- Ties together the two fixed hooks of a rope cutter on a subsea gripper, and keeps them a set distance apart.
- Hooks: plates 4.76 mm thick, inner faces 63 mm apart, with 6.6 mm holes. M6 × 16 screws on 1.6 mm washers come in from outside.
- The blades on the hooks run 0.2 mm from the moving blades between them. Rope wedging in that gap pushes the hooks apart; allow 1 kN.
- The piece of rope between the two cuts is pressed against the front spacer, so every millimetre of thickness costs rope room.
- Seawater; no sharp edges toward the rope.
- 120 a year.

The blade gap depends on this length, so the spacer is a solid bar with square ends, 63 mm long, that both hooks are pulled against. It is turned from 316, half the length and one thread from each end, and polished.

Rope room asks for the thinnest bar that still takes a thread. At 10 mm across, an M6 thread leaves 2 mm of wall. The 1 kN pull is 50 MPa on the screw's 20 mm² stress area.

Through washer and plate, a 16 mm screw reaches 9.6 mm into the bar, 1.6 times its diameter. The thread is 12 mm deep and the drill goes to 15, so the screw never bottoms before it clamps. The ends have only a 0.2 mm chamfer, which leaves most of the face to seat on the hook.

The model, in CadQuery:

```python
"""Hook spacer."""

import cadquery as cq

TAP_DRILL = {6: 5, 8: 6.8}
BLOCK_W = 63
HOOK_SPACER_D = 10
SPACER_THREAD = 12
SPACER_DRILL = 15

spacer = (
    cq.Workplane("XY")
    .cylinder(BLOCK_W, HOOK_SPACER_D / 2)
    .edges("%CIRCLE")
    .chamfer(0.2)
)
for end in ("<Z", ">Z"):
    spacer = spacer.faces(end).workplane().hole(6, SPACER_THREAD)
    spacer = spacer.faces(end).workplane().hole(TAP_DRILL[6], SPACER_DRILL)

result = spacer
```
